Between a prosthetic knee and the socket above it sits a removable coupling, and this is it. Its datum is the middle of the knee's flat top face, which has four M6 threads on a 36 mm square. The socket's receiver rests on a dome of 25 mm radius, centred 10.2 mm below the datum, and its four set screws bear on a square pyramid that is 16 mm wide at height 22.1 and narrows downwards at 12 degrees a side. With the knee straight, the worst proof load is 2,240 N, passing about 67 mm beside the pyramid, which makes some 150 N m. A squat on the fully bent knee asks more: 1,000 N between hip and ankle passes some 320 mm from the pyramid, which makes about 320 N m. It meets sweat and rain, and is realigned many times. Yearly need: 1,000.

Set screws dig into the flanks each time the leg is aligned, and sweat rules out plain steel. So the adapter is stainless 420, hardened to 35 HRC. The undercut pyramid, dome and plate come in one investment casting; milling all that from a 51 mm square block would waste most of it. Only the faces that matter are machined: the underside is milled, the dome turned and the holes drilled.

The plate is 51 mm square and 4.8 mm thick, which leaves 7.5 mm from each screw's centre to the edge. The dome is 40 mm across at its foot, so the 16 mm countersinks run out into it. A hollow underneath, 28 mm wide and 6 mm deep, saves weight where the dome is thickest. Radii of 0.6 mm ease the corners at the foot of dome and pyramid.

CAD program (build123d, mm):

```python
"""Pyramid adapter."""

import math
from build123d import *

CLEARANCE_M6 = 6.6
ADAPTER_Y, HOLE_SQUARE = 22, 36  # four-hole prosthetic interface, M6 on a 36 square
PLATE_W, PLATE_T, PLATE_R = 51, 4.8, 8.5
DOME_R, DOME_FOOT_D, DOME_TOP = 25, 40, 11.6
DOME_CENTRE = PLATE_T - math.sqrt(DOME_R**2 - DOME_FOOT_D**2 / 4)
PYRAMID_W, PYRAMID_TOP, PYRAMID_NECK_Z, PYRAMID_ANGLE, PYRAMID_EDGE = 16.5, 23.3, 13.8, 12, 1.2
HOLLOW_D, HOLLOW_H = 28, 6
SINK_D, SINK_RIM_D = 13.44, 16  # ISO 10642 heads; the countersinks run out into the dome
SUB = Mode.SUBTRACT


def tan(angle):
    return math.tan(math.radians(angle))


def half_section(corners):
    """The sketch of a round piece through corners (diameter, height), or (diameter, height, chamfer)."""
    spots, outline = [Vector(c[0] / 2, c[1]) for c in corners], []
    for k, (corner, spot) in enumerate(zip(corners, spots)):
        beside = (spots[k - 1], spots[(k + 1) % len(spots)])
        outline += [spot + (other - spot).normalized() * corner[2] for other in beside] if len(corner) > 2 else [spot]
    with BuildSketch(Plane.XZ) as sketch:
        with BuildLine():
            Polyline(outline, close=True)
        make_face()
    return sketch.sketch


def turn(*corners, mode=Mode.ADD):
    revolve(half_section(corners), Axis.Z, mode=mode)


def bore(mouth, *steps, lead=0.0, tip=180):
    """A hole into the plane mouth, in steps of (diameter, depth), with a lead-in and a drill's point of the angle tip."""
    first, depth = steps[0][0], 0
    corners = [(0, 0), (first + 2 * lead, 0), (first, -lead)] if lead else [(0, 0), (first, 0)]
    for k, (d, end) in enumerate(steps):
        corners += [(d, -depth)] * bool(k) + [(d, -end)]
        depth = end
    corners.append((0, -depth - steps[-1][0] / 2 * tan(90 - tip / 2)))
    with BuildPart() as drill:
        turn(*corners)
    add(mouth.location * drill.part, mode=SUB)


def facing(origin, normal):
    return Plane(origin=origin, z_dir=normal)


def both_sides(x):
    return (x, -x)


def adapter_holes():
    return [(x, ADAPTER_Y + y) for x in both_sides(HOLE_SQUARE / 2) for y in both_sides(HOLE_SQUARE / 2)]


def dome_section(stock=0.0):
    with BuildSketch(Plane.XZ) as dome:
        with Locations((0, DOME_CENTRE)):
            Circle(DOME_R + stock)
        with Locations((0, PLATE_T - 1)):
            Rectangle(DOME_R + 1, DOME_TOP - PLATE_T + 1, align=(Align.MIN, Align.MIN), mode=Mode.INTERSECT)
    return dome.sketch


def adapter_casting(stock=0.0):
    neck, brim = (PYRAMID_W - 2 * drop * tan(PYRAMID_ANGLE) for drop in (PYRAMID_TOP - PYRAMID_NECK_Z, PYRAMID_EDGE))
    with BuildPart() as pyramid:
        for z, w in ((DOME_TOP - 0.5, neck + 3.5), (PYRAMID_NECK_Z, neck), (PYRAMID_TOP - PYRAMID_EDGE, brim), (PYRAMID_TOP, brim - 2 * PYRAMID_EDGE)):
            with BuildSketch(Plane.XY.offset(z)) as level:  # flat bevels frame each flank
                Rectangle(w, w)
                chamfer(level.vertices(), PYRAMID_EDGE)
        loft(ruled=True)
    with BuildPart() as adapter:
        with BuildSketch(Plane.XY.offset(-stock)):
            RectangleRounded(PLATE_W, PLATE_W, PLATE_R)
        extrude(amount=PLATE_T + stock)
        fillet(adapter.edges().group_by(Axis.Z)[-1], 1)
        revolve(dome_section(stock), Axis.Z)
        add(pyramid.part)
        crown, plate = (adapter.faces().filter_by_position(Axis.Z, z - 0.01, z + 0.01).filter_by(Plane.XY)[0] for z in (DOME_TOP, PLATE_T))
        fillet(crown.inner_wires().edges() + plate.inner_wires().edges(), 0.6)
        turn((0, -1), (HOLLOW_D, -1), (HOLLOW_D, 1), (HOLLOW_D / 2, HOLLOW_H), (0, HOLLOW_H), mode=SUB)
    return adapter.part


with BuildPart() as adapter:
    add(adapter_casting())
    for x, y in adapter_holes():
        rim = facing((x, y - ADAPTER_Y, PLATE_T + (SINK_RIM_D - SINK_D) / 2), (0, 0, 1))
        bore(rim.offset(DOME_TOP), (SINK_RIM_D, DOME_TOP))
        bore(rim, (CLEARANCE_M6, DOME_TOP), lead=(SINK_RIM_D - CLEARANCE_M6) / 2)

result = adapter.part
```
